A camera head on a robot is held at its tilt by a hand-tightened wheel on a stud, and tipping the head must never loosen that wheel. The stud turns with the head. It is 5.97 mm thick, with two flats 5 mm apart that start 0.5 mm inside the fixed knuckle's outer face and end 1.5 mm outside it. This part lies on that face; on top of it press the inner edge of a disc spring, 12.5 x 6.2 mm, with 290 N, and then the wheel. It lives outdoors, and 400 are needed a year.

The wheel loosens only if something rubs round under it. So this washer must turn with the stud: then all sliding on the wheel's side is between washer and knuckle, and spring and wheel stay still relative to the thread.

The hole is therefore not round. It is 6.2 mm across with two flats 5.2 mm apart, which fit the stud's with 0.1 mm a side, or about 4 degrees of free turn each way. With a friction of 0.15 the washer drags with about 0.2 N m, some 60 N at the corners of the flats.

I cut it from 1 mm stainless 304 sheet, which needs no coating, and tumble off the burr so that it doesn't score the knuckle. At 1 mm it stays within the stud's flats, with 0.5 mm left over. The outside matches the spring at 12.5 mm and spreads the clamp force over the knuckle.

CAD program (build123d, mm):

```python
"""Tilt washer."""

import math
from build123d import *

STUD_D = 6
STUD_FLATS = 5
TILT_WASHER = (12.5, 1)
CUT = Mode.SUBTRACT


def outline(*corners):
    """A face from corners (x, y) or (x, y, radius)."""
    points, bends = [Vector(c[0], c[1]) for c in corners], []
    for k, corner in enumerate(corners):
        p, r = points[k], corner[2] if len(corner) > 2 else 0
        a, b = (points[k - 1] - p).normalized(), (points[(k + 1) % len(points)] - p).normalized()
        half = math.acos(a.dot(b)) / 2
        bends.append((p + a * (r / math.tan(half)), p + (a + b).normalized() * (r / math.sin(half) - r), p + b * (r / math.tan(half))) if r else (p, p, p))
    edges = []
    for (start, middle, end), following in zip(bends, bends[1:] + bends[:1]):
        if (end - start).length > 1e-6:
            edges.append(Edge.make_three_point_arc(start, middle, end))
        if (following[0] - end).length > 1e-6:
            edges.append(Edge.make_line(end, following[0]))
    face = Face(Wire(edges))
    return face if face.normal_at().Z > 0 else -face


def box_outline(x0, x1, y0, y1, r=0):
    return outline((x0, y0, r), (x1, y0, r), (x1, y1, r), (x0, y1, r))


def disc(d, at=(0, 0)):
    return Face(Wire.make_circle(d / 2, Plane((*at, 0))))


def along_z(face, z0, z1, mode=Mode.ADD, taper=0):
    """Extrudes an (x, y) sketch from z0 to z1."""
    return extrude(Plane.XY.offset(z0) * face, amount=z1 - z0, mode=mode, taper=taper)


d, thick = TILT_WASHER
with BuildPart() as washer:
    along_z(disc(d), 0, thick)
    along_z(disc(STUD_D + 0.2) & box_outline(-STUD_FLATS / 2 - 0.1, STUD_FLATS / 2 + 0.1, -d, d), 0, thick, CUT)

result = washer.part
```
